A robot's turret must turn slightly more than a full circle and then meet a hard stop. A piece that hangs from the turret and swings a little does this: a fixed post on the base pushes it against one of two lugs.

- Datum: its pivot, a 25 mm shoulder screw that lies level and points outward.
- Room along the pivot: 26 mm.
- The lugs stop the swing at 24° either way. They bear on the piece 26 mm from its centre line, from 31 to 72 mm below the pivot.
- The post is upright, 44 mm in diameter and rubber-sleeved. It stands 230 mm from the turret's axis, and its top is 123 mm below the pivot.
- The base's top passes 150 mm below the pivot, and the piece must clear it as it swings.
- The drive pushes with up to 4,000 N m and must not bend the piece.
- An overrun at full speed and load brings 3.7 kJ. It may bend the piece, but must not free its toe from the post, which takes a bend of about 40°.
- Outside all seals, hosed daily. 300 a year.

The push at the post is 4,000 / 0.230 = 17.4 kN. It acts about 69 mm below the end of the lug, where the piece is 52 mm wide and 25.4 mm thick: 17.4 kN × 69 mm / 11,450 mm³ = 105 MPa. Stainless 304 yields at about twice that and needs no paint.

An overrun does bend it. Fully yielded, the section is worth 25.4 × 52² / 4 = 17,170 mm³, and at about 350 MPa, as the steel hardens, it resists with 6.0 kN m. 3.7 kJ / 6.0 kN m = 0.62 rad, or about 35° over the lug, so the toe still holds, with only 5° to spare. The piece, the post's sleeve and both screws are then renewed.

The thickness leaves 0.6 mm of play in the 26 mm room, so the piece swings by its own weight. Rolled plate can come over 1 mm thicker than its nominal size, and the piece would then jam. The plate is therefore measured first, and milled to 25.4 mm if it is over 25.7 mm.

The toe reaches 145 mm down and overlaps the post by 22 mm. Its sides flare from 40 to 66 mm, at 24° to the centre line. When the piece rests on a lug, that flank stands upright and meets the sleeve along its height instead of on an edge.

It is plasma-cut from plate and tumbled. The eye is reamed to 25 mm and has 13.5 mm of steel on either side.

The part in FreeCAD (millimetres):

```python
"""Stop dog, drawn lying flat: its pivot is the z axis, which points outward from the turret, and y is up. z = 0 is the face toward the turret."""

import math
import FreeCAD as App
import Part
from FreeCAD import Vector


def mirrored(half):
    """A whole outline from its half at positive u."""
    return half + [(-p[0], *p[1:]) for p in half[::-1]]


DOG_T = 25.4
DOG_HALF = 26
DOG = mirrored([(33, -145, 2), (20, -116, 10), (DOG_HALF, -92, 10), (DOG_HALF, DOG_HALF, DOG_HALF - 1)])
DOG_SCREW = (25, 50, 36, 16)


def outline(points):
    """A polygon with round corners: the third number of a point is its radius."""
    corners = [Vector(x, y, 0) for x, y, r in points]
    arcs = []
    for i, corner in enumerate(corners):
        r = points[i][2]
        back = (corners[i - 1] - corner).normalize()
        ahead = (corners[(i + 1) % len(corners)] - corner).normalize()
        half_angle = back.getAngle(ahead) / 2
        setback = r / math.tan(half_angle)
        inward = (back + ahead).normalize()
        middle = corner + inward * (r / math.sin(half_angle) - r)
        arcs.append((corner + back * setback, middle, corner + ahead * setback))
    edges = []
    for i, (start, middle, end) in enumerate(arcs):
        edges.append(Part.Arc(start, middle, end).toShape())
        edges.append(Part.LineSegment(end, arcs[(i + 1) % len(arcs)][0]).toShape())
    return Part.Face(Part.Wire(edges))


plate = outline(DOG).extrude(Vector(0, 0, DOG_T))
eye = Part.makeCylinder(DOG_SCREW[0] / 2, DOG_T + 2, Vector(0, 0, -1))

result = plate.cut(eye)
Part.show(result)
```
